At each end of a lifting frame, one piece links the lengthwise tube, the cross beam, two jacks and two guide posts. Measure X from the vehicle's middle and Y from its centre line.

- Fill the gap from the tube's end, X 1,305, to the beam's face, X 1,480, flush with the beam's top. Both are welded on.
- Two upright cheeks, 12 mm thick, lie against the tube's sides at Y ±75 and run on over this piece to the beam. They are welded to all three, and stand 60 mm above this piece at the tube's end.
- Jacks at (1,365, ±180), M16 bolts from above, with 1.5 mm of setting each way.
- Posts at (1,365, ±318), located by Ø30 spigots.
- The rack presses on the beam at X 1,560 with 10.5 kN in all.
- An 8 mm cable passes down at (1,385, 0), in a grommet for a Ø40 hole.
- A sensor takes M5 screws from below at (1,412, 246 ± 10); a cable hood takes M5 screws at (1,455, ±40).
- Body walls stand at Y ±391.

Forty a year. The finished frame is too long for the mill.

The beam's load hangs 195 mm outside the jacks, so 10.5 × 0.195 = 2.05 kNm must cross the line of the jacks. A plate 720 mm wide and 20 mm thick keeps 604 mm between its holes at the weakest line near there, and sees 51 MPa without counting the cheeks. It is cut from S355.

At the tube's end the cheeks can't be left out. The tube is open and only 150 mm wide, so the plate's edge meets just its two 5 mm walls and, beside them, the 12 mm cheeks, whose lower parts end there. Those 34 mm of edge, 20 mm deep, and the 60 mm of cheek above them carry the 2.05 kNm at 73 MPa.

Since the frame can't be machined once welded, this plate carries the accuracy. The two Ø30 post seats are bored on the mill beforehand. The frame is then welded on pins through those seats, which fixes the posts' spacing.

The jacks don't need such accuracy, so their M16 bolts pass through Ø19 holes and settle where the jacks stand. The hood's holes are tapped M5 in the plate; the sensor's are plain Ø5.5. With its edges at Y ±360, the plate clears the body walls by 31 mm.

The part in CadQuery (millimetres):

```python
"""Lift plate."""

import cadquery as cq

SIDES = (1, -1)
CLEAR = {3: 3.4, 4: 4.5, 5: 5.5, 6: 6.6, 8: 9, 10: 11, 12: 13.5, 16: 17.5}  # ISO 273 medium
PLATE_T = 20
LIFT_X = 1365
JACK_Y = 180
POST_Y = 318
SPINE_X = 1305
BEAM = (160, 80)
BEAM_X = 1560
BEAM_IN = BEAM_X - BEAM[0] / 2
LIFT_PLATE_Y = 360
LIFT_CABLE_X = 1385
HOOD_SCREW = (1455, 40)
CUBE_AT = (1412, 246)
CUBE_SCREWS = [(0, 10), (0, -10)]
POST_SPIGOT = 30
SETTING = 3  # guide housings and jack heads shift this far in their holes, to suit the two weldments
PLATE_GROMMET = 40  # hole

result = (
    cq.Workplane("XY")
    .box(BEAM_IN - SPINE_X, 2 * LIFT_PLATE_Y, PLATE_T, centered=(False, True, False))
    .translate((SPINE_X, 0, 0))
    .copyWorkplane(cq.Workplane("XY", origin=(0, 0, PLATE_T)))
    .pushPoints([(LIFT_X, s * POST_Y) for s in SIDES])
    .hole(POST_SPIGOT)
    .pushPoints([(LIFT_X, s * JACK_Y) for s in SIDES])
    .hole(16 + SETTING)
    .pushPoints([(LIFT_CABLE_X, 0)])
    .hole(PLATE_GROMMET)
    .pushPoints([(CUBE_AT[0] + x, CUBE_AT[1] + y) for x, y in CUBE_SCREWS])
    .hole(CLEAR[5])
    .pushPoints([(HOOD_SCREW[0], s * HOOD_SCREW[1]) for s in SIDES])
    .hole(5)
)
```
